- Job: carry the user's tool socket on the side of a robot's elbow.
- The socket has a 19.5 mm body that goes in from outside, and a round 35 mm flange, 2 mm thick. Four 3.4 mm holes in the flange lie on a 20 mm square.
- Behind it is a painted steel side plate, 2 mm thick, with a 38 mm round opening on the same centre. The plate ends 26 mm to one side of that centre, and is flat for over 40 mm the other ways.
- The socket must come off from outside, with no nut to hold behind it.
- Load: a plug pushed, pulled and knocked by hand.
- Indoors, with splashes. 1,500 a year.

The socket's 35 mm flange is smaller than the side plate's 38 mm opening, so its screws find no metal there, and nobody can reach behind it. A separate 3 mm steel plate solves both: four M3 threads on the 20 mm square get six full turns each.

The plate is a 50 mm square, which laps the 38 mm opening by 6 mm at the middle of each side. A 20 mm hole clears the socket's body. Four 4.5 mm holes on a 38 mm square take M4 screws into clinch nuts pressed into the side plate, whose own 2 mm would give them under three turns. They sit in the corners, outside the opening, and their heads stay clear of the 35 mm flange.

It is laser-cut from DC01 in one outline and then tapped, with nothing to bend. The edges are tumbled and the plate is zinc plated against splashes.

The model, in FreeCAD:

```python
"""Socket plate."""

import FreeCAD as App
import Part
from FreeCAD import Vector


def grid(us, vs):
    return [(u, v) for u in us for v in vs]


CLEAR = {3: 3.4, 4: 4.5, 5: 5.5, 6: 6.6, 8: 9, 10: 11, 12: 13.5, 16: 18}  # ISO 273, medium, except M16, which is 17.5 there
SOCKET_HOLES = grid((-10, 10), (-10, 10))
SOCKET_PLATE = 50
THICK_SHEET = 3

SOCKET_PLATE_SCREWS = grid((-19, 19), (-19, 19))


def drilling(point, d):
    return Part.makeCylinder(d / 2, THICK_SHEET + 2, Vector(*point, -1))


plate = Part.makeBox(SOCKET_PLATE, SOCKET_PLATE, THICK_SHEET, Vector(-SOCKET_PLATE / 2, -SOCKET_PLATE / 2, 0))
plate = plate.makeFillet(2, [e for e in plate.Edges if abs(e.Length - THICK_SHEET) < 1e-6])

holes = [drilling((0, 0), 20)]
holes += [drilling(point, CLEAR[4]) for point in SOCKET_PLATE_SCREWS]
holes += [drilling(point, 3) for point in SOCKET_HOLES]

result = plate.cut(holes)
Part.show(result)
```
